- Hangs the left half of a truck's front cover on the edge of a steel sheet. The cover is dropped on with its top tilted 7° outward, then swung shut.
- Datum: truck's centre line x = 0, floor z = 0, y negative toward the front. The hook sits at x −150.
- Steel sheet: upright, coated, y −910 to −906, upper edge at z 220.
- A step's flat top lies in front of that sheet, at z 200.
- Cover: 4 mm ABS, lower edge at z 223. Its inner face is bowed with R736 in plan about y −201, and R2,896 upright, foremost at z 240. The hook is bonded there.
- Load: half of the 1 kg cover, and a knee against it.
- Need: 300 a year, indoors.

The hook joins a doubly bowed face to a straight edge. Printed from nylon powder, it takes the bow straight from the cover's shape, and 300 small pieces a year need no tool. PA12 is tough enough for a leg that is knocked at every service.

The block is 30 mm wide. Its front follows the cover's inside from z 225 to 265, which gives a bond of about 40 × 30 mm.

The slot's roof rests on the sheet's edge at z 220. There the slot is 4.4 mm wide, 0.2 mm clear on each face, so the closed cover doesn't rattle. When the cover tilts outward, the front leg swings toward the sheet by 14 mm × tan 7° = 1.7 mm at its end. That side of the slot therefore flares by 2.8 mm. The rear leg moves away and needs only a short lead-in. Both legs end at z 206, 6 mm above the step.

The model, in CadQuery:

```python
"""Left cover hook."""

from math import sqrt
import cadquery as cq

FRONT_Y = -950
APRON_Y, APRON_Z = -908, 220
HOOD_TOP, HOOD_FOOT, HOOD_WALL = 875, 170, 4
HOOD_NOSE_Y, HOOD_NOSE_Z, HOOD_BOW_R, HOOD_PLAN_R = -941, 240, 2900, 740
COVER_FOOT = 223
HOOK_X = 150


def hood_front(z, inset=0):
    return HOOD_NOSE_Y + HOOD_BOW_R - sqrt((HOOD_BOW_R - inset) ** 2 - (z - HOOD_NOSE_Z) ** 2)


def hood(inset):
    """The hood's bowed front as one solid of revolution, so far inside its skin."""
    front = [(hood_front(z, inset), z) for z in (HOOD_FOOT, 520, HOOD_TOP - inset)]
    axis_y = HOOD_NOSE_Y + HOOD_PLAN_R
    return (
        cq.Workplane("YZ")
        .moveTo(axis_y, HOOD_FOOT)
        .lineTo(*front[0])
        .threePointArc(front[1], front[2])
        .lineTo(axis_y, front[2][1])
        .close()
        .revolve(360, (axis_y, 0), (axis_y, 1))
    )


side = -1

result = (
    cq.Workplane("YZ")
    .workplane(offset=side * HOOK_X)
    .polyline([
        (FRONT_Y, 265), (FRONT_Y, COVER_FOOT + 2), (APRON_Y - 11, COVER_FOOT + 2),
        (APRON_Y - 10, 206), (APRON_Y - 5, 206), (APRON_Y - 2.2, APRON_Z),
        (APRON_Y + 2.2, APRON_Z), (APRON_Y + 2.2, 210), (APRON_Y + 3.5, 206),
        (APRON_Y + 8, 206), (APRON_Y + 8, 232), (APRON_Y - 8, 265),
    ])
    .close()
    .extrude(15, both=True)
    .intersect(hood(HOOD_WALL))
)
```
